When the operator of our mask aligner has found an alignment mark, air brakes hold the microscope where it stands, one for each direction. In each brake this part presses a thin spring-steel blade onto a ledge. The blade moves with the slide; the brake's block doesn't.

Measure from the blade's upper face with the brake off. The block has a 14 mm bore, cylindrical from 1.7 mm up to a closed roof at 10.4 mm. Air at 5 bar enters from the side through a 2.5 mm hole centred at 8.4 mm, which must never be covered. An O-ring 11 x 1.5 seals the part in its bore.

The working stroke is only 0.1 mm, downward. The blade springs back by itself when the air is let off. Full pressure gives 154 mm² x 0.5 = 77 N.

Dry air, clean room, 21 °C. Two per machine make 200 a year.

With a stroke of 0.1 mm the piston needs no spring of its own: the bent blade lifts it again. What it does need is a limit upward. A tail 5 mm thick reaches to 10 mm and meets the roof after 0.4 mm. The body's top, at 6.5 mm, then stands at 6.9 mm, still below the air hole's lower edge at 7.15 mm. Without the tail the body could rise across the hole and shut off its own air.

The body is 13.95 mm across, 0.05 mm under the bore. Its O-ring groove is 2 mm wide and 11.5 mm at the root. That leaves 1.25 mm for the 1.5 mm cord, a squeeze of 17%. The groove starts 2.5 mm up, so the ring stays in the cylindrical part of the bore.

The full flat face spreads the 77 N over the blade. Brass C360 turns cleanly, and the whole piston comes from bar in one set-up. The upper rim is chamfered.

The part in OpenSCAD (millimetres):

```openscad
// Brake piston.

$fn = 96;

PLAY = 0.05;  // running clearance in the bore, on the diameter
PISTON_D = 14;

d = PISTON_D - PLAY;

// A profile of [diameter, z], revolved about Z.
module turned(profile) {
    rotate_extrude()
        polygon([for (c = profile) [c[0] / 2, c[1]]]);
}

turned([
    [0, 0], [d, 0], [d, 2.5], [11.5, 2.5], [11.5, 4.5], [d, 4.5],
    [d, 6], [d - 1, 6.5], [5, 6.5], [5, 10], [0, 10]
]);
```
